A 0.3 mm steel flap inside a lock's keyhole must shut by itself each time the key leaves, in wet air and for 20,000 openings. The spring sits round the flap's 1 mm hinge pin, between two ears 11.4 mm apart. The flap swings 89°; it is 4.9 mm long and its inner face is 1.3 mm from the pin's axis. On the other side a fixed wall runs inward, about 1.35 mm from the axis. With the flap shut, the spring should still press its free edge with at least 0.05 N. We need 100,000 a year.

The swing is large for so small a spring, so it needs many turns. It is a torsion coil of 0.25 mm stainless 301 wire, 1.5 mm mean diameter, with 14 turns. That takes about 4.5 mm of the 11.4 mm between the ears.

The rate is 190,000 × 0.25⁴ / (64 × 1.5 × 14) = 0.55 N mm per radian. Wound 130° with the flap open, it gives 1.25 N mm, a bending stress of about 815 MPa. Some 40° remain when the flap is shut: 0.39 N mm, or 0.08 N at the free edge.

The coil's inside is 1.25 mm, which leaves it free on the pin when wound. One straight leg, 4 mm long, lies along the wall; the other, 3 mm, lies on the flap and stays within its length.

The part in CadQuery (millimetres):

```python
"""Shutter spring, drawn wound 130°, as it is with the flap open. Coil it with 14.1 turns, which leaves its free legs 148° apart."""

from math import acos, asin, atan2, degrees, hypot, radians, tan
import cadquery as cq

DRAFT = 0.6
BLADE_T = 2.5
CAP_T = 0.4
FLAP_T = 0.3
FLAP_L = 4.9
FLAP_OFFSET = 1.6
FLAP_LIFT = 0.2  # only the open flap's edge lies on the key, which so always has a lever on it
FLAP_PLAY = 0.15  # the flap's heel clears the cap over the lock's face, so that it shuts on its free edge and can't wedge ajar
HINGE_Y = BLADE_T / 2 + FLAP_LIFT + FLAP_OFFSET
HINGE_Z = -CAP_T - FLAP_PLAY - FLAP_OFFSET
FLAP_OPEN = 90 - degrees(asin((FLAP_OFFSET + FLAP_LIFT) / hypot(FLAP_OFFSET, FLAP_L)) - atan2(FLAP_OFFSET, FLAP_L))
ROOM_YS = (-2.5, 4.4)
ROOM_FLOOR = -7.2
FLAP_COIL_D, FLAP_WIRE, FLAP_PITCH, FLAP_TURNS, FLAP_LEGS = 1.5, 0.25, 0.3, 14, (4, 3)


def slope(length, angle=DRAFT):
    return abs(length) * tan(radians(angle))


def shutter_spring_path():
    """About the hinge pin's axis, z; x points to the fixed wall and y out of the lock. Both legs point inward: one lies along the wall, the other on the open flap."""
    r, (fixed, moving) = FLAP_COIL_D / 2, FLAP_LEGS
    wall = ROOM_YS[1] + slope(HINGE_Z - fixed - ROOM_FLOOR) - HINGE_Y
    first = degrees(atan2(fixed, r) - acos((wall - FLAP_WIRE / 2) / hypot(r, fixed)))
    last = 90 + FLAP_OPEN - degrees(atan2(moving, r) - acos((FLAP_OFFSET - FLAP_T - FLAP_WIRE / 2) / hypot(r, moving)))
    height = FLAP_PITCH * (FLAP_TURNS + (last - first) / 360)
    helix = cq.Wire.makeHelix(FLAP_PITCH, height, r, center=cq.Vector(0, 0, -height / 2))
    coil = helix.rotate(cq.Vector(0, 0, 0), cq.Vector(0, 0, 1), first).Edges()[0]
    start, end = coil.positionAt(0), coil.positionAt(1)
    return cq.Wire.assembleEdges([
        cq.Edge.makeLine(start - coil.tangentAt(0) * fixed, start),
        coil,
        cq.Edge.makeLine(end, end + coil.tangentAt(1) * moving),
    ])


path = shutter_spring_path()
d = FLAP_WIRE

result = (
    cq.Workplane(cq.Plane(origin=path.positionAt(0), normal=path.tangentAt(0)))
    .circle(d / 2)
    .sweep(path, transition="transformed")
)
```
